On a cylinder's front face, the same four points must hold the end cap to the barrel and give the customer his mounting threads. This part does both at each point.

- Cap: well 12.5 mm wide and 23 mm deep from the front face, then 5 mm of aluminium with a 9 mm hole.
- Barrel: aluminium, M8 thread 20 mm deep.
- Customer's bolt: M8, class 8.8, entering up to 16 mm behind the front face. At 25 N m it pulls 18 kN.
- The machine's plate must seat on the cap and not on this part.
- It is tightened to 12 N m from the front, with a removable thread locker that helps it stay in the barrel when the customer undoes his bolt.
- Working load 500 N each, 1,700 N at the motor's peak.
- Damp halls with splashing water.
- 2,000 a year.

The mounting bolt's 18 kN passes through this screw into the barrel, and that settles the material. On an M8 stress area of 36.6 mm² it gives 490 MPa. Bar of 42CrMo4, bought quenched and tempered, yields at about 27 kN on this thread. The screw is turned from it and zinc plated, with no heat treatment afterwards.

The head is 12 mm across and 22 mm long, 1 mm below the cap's face. Around the inner M8 thread it keeps π/4 x (12² − 8²) = 63 mm², more than the shank.

A hexagon for an 8 mm key is broached 4 mm deep in the mouth, wide enough for the customer's bolt to pass. Behind it the thread runs on to 15.5 mm, so a bolt 16 mm deep has about 10 mm of engagement. The shank is 22 mm long, 17 of them in the barrel. Its first 3 mm are plain, with a 0.4 mm fillet under the head.

The part in CadQuery (millimetres):

```python
"""Sleeve screw. Holds the cap to the barrel; the M8 in its head is the mounting thread.
Of quenched and tempered bar, its full M8 yields at 27 kN; a mounting bolt 8.8 at 25 N m pulls 18.
z = 0 is the underside of the head, on the floor of the cap's well, 23 behind the front face; +z points to the front."""

import math
import cadquery as cq

LEAD_IN = 0.5
TAP_DRILL = {2: 1.6, 3: 2.5, 4: 3.3, 5: 4.2, 8: 6.8}
DRILL_POINT = 140
KEY_AF, KEY_PILOT, CHIP_ROOM = 8.1, 8.2, 0.8  # broached sockets for an 8 mm key
SLEEVE_HEAD_D, SLEEVE_HEAD_H = 12, 22
SLEEVE_SHANK, SLEEVE_KEY_DEPTH, SLEEVE_TAP, SLEEVE_DRILL = 22, 4, 15.5, 17.5
SLEEVE_FILLET = 0.4


def half_section(*points):
    """Half the section of a round piece, from (diameter, z) points."""
    return cq.Workplane("XZ").polyline([(d / 2, z) for d, z in points]).close()


def blind_section(d, depth, thread=None, tapped=0):
    """Half the section of a drilled hole that goes down from z = 0, tapped at its mouth if a thread is given."""
    point = d / 2 / math.tan(math.radians(DRILL_POINT / 2))
    mouth = [(thread, 0), (thread, -tapped), (d, -tapped)] if thread else [(d, 0)]
    return half_section((0, 0), *mouth, (d, -depth), (0, -depth - point))


def hole_tool(d, depth, thread=None, tapped=0):
    return blind_section(d, depth, thread, tapped).revolve(360, (0, 0, 0), (0, 1, 0))


screw = (
    half_section((0, -SLEEVE_SHANK), (8 - 2, -SLEEVE_SHANK), (8, 1 - SLEEVE_SHANK), (8, 0), (SLEEVE_HEAD_D, 0),
                 (SLEEVE_HEAD_D, SLEEVE_HEAD_H - LEAD_IN), (SLEEVE_HEAD_D - 2 * LEAD_IN, SLEEVE_HEAD_H), (0, SLEEVE_HEAD_H))
    .revolve(360, (0, 0, 0), (0, 1, 0))
)
under_head = cq.selectors.BoxSelector((-5, -5, -0.1), (5, 5, 0.1), boundingbox=True)
screw = screw.edges(under_head).fillet(SLEEVE_FILLET)

head_top = cq.Workplane("XY", origin=(0, 0, SLEEVE_HEAD_H))
pilot = head_top.circle(KEY_PILOT / 2).extrude(-(SLEEVE_KEY_DEPTH + CHIP_ROOM))
hex_socket = (
    cq.Workplane("XY", origin=(0, 0, SLEEVE_HEAD_H))
    .polygon(6, KEY_AF / math.cos(math.pi / 6))
    .extrude(-SLEEVE_KEY_DEPTH)
)

result = (
    screw
    .cut(hole_tool(TAP_DRILL[8], SLEEVE_DRILL, 8, SLEEVE_TAP).translate((0, 0, SLEEVE_HEAD_H)))
    .cut(pilot)
    .cut(hex_socket)
)
```
